Our wafer plating bench draws acid mist down through slots in its deck. Below them a closed shaft leads the air through a rear wall into the exhaust plenum. Please design the piece that closes the shaft's lower end.

Take as datum the rear wall's front face, on the shaft's centreline, level with the lowest points of its five upright air slots. The side plates' inner faces stand 174 mm to either side, and the front plate's inner face 60 mm ahead. These three plates end 10 mm below the datum. All four neighbours are polypropylene. A sensor box on the rear wall begins 12 mm below the datum.

Suction reaches 600 Pa. The mist comes from copper sulphate baths at up to 70 °C, and whatever condenses must run out through the slots to the plenum, whose floor lies 20 mm lower. We need 36 a year, three per bench.

A plain rectangle of PP sheet, 348 × 60 × 10 mm, does this job. PP withstands the acid mist and can be hot-gas welded to the PP plates on all four sides. Four straight cuts on a panel saw make it, so 36 a year need no tool.

Length and width fill the opening, so each edge butts against a plate. The upper face lies level with the slots' lowest points. Set 5 mm lower, it would hold a puddle of 348 × 60 × 5 mm, about 0.1 l; set higher, it would cover part of the slots. It has no fall of its own, so a thin film can stay behind.

Suction hardly loads it: 600 Pa × 0.348 m × 0.060 m = 12.5 N. At 10 mm the underside ends flush with the side and front plates and clears the sensor box by 2 mm; 12 mm sheet would touch the box.

CAD program (OpenSCAD, mm):

```openscad
// Shaft floor.

$fn = 96;

DECK_SLOT_PITCH = 180;
DECK_SLOT = [168, 22];
PLENUM_T = 10;
SHAFT_W = DECK_SLOT_PITCH + DECK_SLOT[0];
SHAFT_L = 60;

translate([-SHAFT_W / 2, -SHAFT_L, -PLENUM_T])
    cube([SHAFT_W, SHAFT_L, PLENUM_T]);
```
